- Turns a 3.2 mm wire rope through nearly 180 degrees at the top of a press, to raise its bed by hand winch.
- Runs on a 22 mm shaft, in a bought plain bush 25 mm outside and 25 mm long, pressed into it.
- Room inside the guard: 48 mm diameter between its screw bosses, 27 mm wide.
- The rope falls past a frame plate whose face is 24 mm from the pulley's axis, and must clear it by 2 mm.
- Rope pull 1.3 kN, so 2.6 kN on the axis. A few turns at a time, several times a day at most.
- The rope must not climb out if it goes slack.
- Dust and oil mist; no greasing.
- 1,000 a year.

The frame plate sets the size. A limit of 24 mm, less 2 mm of clearance and half the rope, leaves 20.4 mm, so the rope runs at a radius of 20 mm. That is 12.5 rope diameters, tight for a hoist but acceptable for occasional hand use if the rope is inspected.

The groove has a 1.75 mm bottom radius, a little over the rope's own, and flanks opened to 40 degrees. The rim reaches 3.5 mm beyond the rope's centre, to 47 mm diameter. That is only 1.9 mm above the rope, too little to keep a slack rope in by itself; the guard's screw bosses do so, as they stand over the rope less than 1 mm from the rim. Below the groove 5.9 mm of steel remains round the bush.

A width of 26 mm covers the bush and leaves 0.5 mm on each side in the guard. Bush pressure is 2,600 / (22 x 25) = 4.7 MPa. The pulley is turned from free-cutting 11SMnPb30, its bore reamed for the bush, and zinc plated outside.

The part in FreeCAD (millimetres):

```python
"""Upper pulley."""

from math import cos, radians, sin, tan
import FreeCAD as App
import Part
from FreeCAD import Vector

BOTH = (-1, 1)
ROPE = 3.2
PULLEY_BUSH = 25
ROPE_SEAT = 3.5
ROPE_FLARE = 20
UPPER_R = 20
PULLEY_W = 26
PULLEY_RIM = 3.5

r = UPPER_R
flare = radians(ROPE_FLARE)
seat_r = ROPE_SEAT / 2

apex = r - ROPE / 2 - seat_r * (1 / sin(flare) - 1)
seat_x = apex + seat_r / sin(flare)

# V groove with a round seat tangent to both flanks
seat = [Vector(seat_x - seat_r * sin(flare), 0, s * seat_r * cos(flare)) for s in BOTH]
rim = [Vector(apex + 12, 0, s * 12 * tan(flare)) for s in BOTH]
rope_groove = Part.Wire([
    Part.Arc(seat[0], Vector(seat_x - seat_r, 0, 0), seat[1]).toShape(),
    Part.LineSegment(seat[1], rim[1]).toShape(),
    Part.LineSegment(rim[1], rim[0]).toShape(),
    Part.LineSegment(rim[0], seat[0]).toShape(),
])
groove = Part.Face(rope_groove).revolve(Vector(0, 0, 0), Vector(0, 0, 1), 360)

pulley = Part.makeCylinder(r + PULLEY_RIM, PULLEY_W, Vector(0, 0, -PULLEY_W / 2))
pulley = pulley.makeChamfer(1, [e for e in pulley.Edges if isinstance(e.Curve, Part.Circle)])
bore = Part.makeCylinder(PULLEY_BUSH / 2, PULLEY_W + 2, Vector(0, 0, -PULLEY_W / 2 - 1))
pulley = pulley.cut(bore).cut(groove)

result = pulley
Part.show(result)
```
